- Drives the turning head of a patrol robot from a small gear motor, back and forth, up to about 60 rpm.
- Mating gear: module 1, 56 teeth, 20°, 7 wide, aluminium. Centre distance 38.
- Motor shaft: 6 mm, with a flat 0.5 deep that begins 5 above the motor's face and runs to the shaft's end at 20.
- The gear's teeth lie from 14 to 21 above the motor's face. A floor takes up the first 4. The motor's screw heads stand on it, on a 22 mm circle, and reach 7.
- A pocket 32 mm wide, with walls that reach 12 above the motor's face, surrounds the lower part on all sides but the one away from the mating gear. There it is open, and a key can reach in.
- Torque: 0.6 N m, 1.1 at peak.
- It must come off the shaft for a change of motor.
- Runs nearly dry. 40 a year.

Centre distance and mate fix the gear: 2 × 38 − 56 = 20 teeth of module 1, 22 mm over the tips. The teeth are hobbed 9 wide, 1 mm beyond the mate on each side, so small height errors cost no contact. They are cut 0.08 mm thin, for backlash.

Brass C360 turns and hobs easily and runs well against aluminium with little grease. At the peak, 1.1 N m on a 10 mm radius is 110 N. The tooth root sees about 110 / (7 × 0.32) = 49 MPa.

Below the teeth is a plain hub, 14 in diameter and 8 long. It brings the teeth up to the mate's level and holds an M3 set screw that bears on the shaft's flat. With the hub 1 mm above the floor, the whole piece is 17 long. The 6 mm bore is reamed.

The model, in CadQuery:

```python
"""Pinion. z = 0 is the hub's lower end, 5 above the motor's face."""

import math
import cadquery as cq

MODULE = 1
PINION_TEETH = 20
BACKLASH = 0.08
PINION_HUB, PINION_HUB_L, PINION_W = 14, 8, 9
PAN_SHAFT = 6


def involute_teeth(teeth):
    """A spur gear's outline, 20 degrees, with a tooth on +x."""
    pitch_r = MODULE * teeth / 2
    base, root, tip = pitch_r * math.cos(math.radians(20)), pitch_r - 1.25 * MODULE, pitch_r + MODULE
    roll = lambda r: math.sqrt(max(r * r / base**2 - 1, 0)) - math.acos(min(base / r, 1))
    half = lambda r: (math.pi * MODULE / 2 - BACKLASH) / (2 * pitch_r) + roll(pitch_r) - roll(r)
    at = lambda r, a: (r * math.cos(a), r * math.sin(a))
    gear = cq.Workplane("XY").moveTo(*at(root, -half(root)))
    for k in range(teeth):
        a, b = 2 * math.pi * k / teeth, 2 * math.pi * (k + 1) / teeth
        gear = (
            gear.threePointArc(at(pitch_r, a - half(pitch_r)), at(tip, a - half(tip)))
            .lineTo(*at(tip, a + half(tip)))
            .threePointArc(at(pitch_r, a + half(pitch_r)), at(root, a + half(root)))
            .lineTo(*at(root, b - half(root)))
        )
    return gear.close()


teeth = involute_teeth(PINION_TEETH).extrude(PINION_W).translate((0, 0, PINION_HUB_L))
set_screw = cq.Workplane("YZ", origin=(0, 0, PINION_HUB_L / 2)).circle(1.5).extrude(PINION_HUB / 2)

pinion = (
    cq.Workplane("XY")
    .circle(PINION_HUB / 2)
    .extrude(PINION_HUB_L)
    .union(teeth)
    .cut(cq.Workplane("XY").circle(PAN_SHAFT / 2).extrude(PINION_HUB_L + PINION_W))
    .cut(set_screw)
)

result = pinion
```
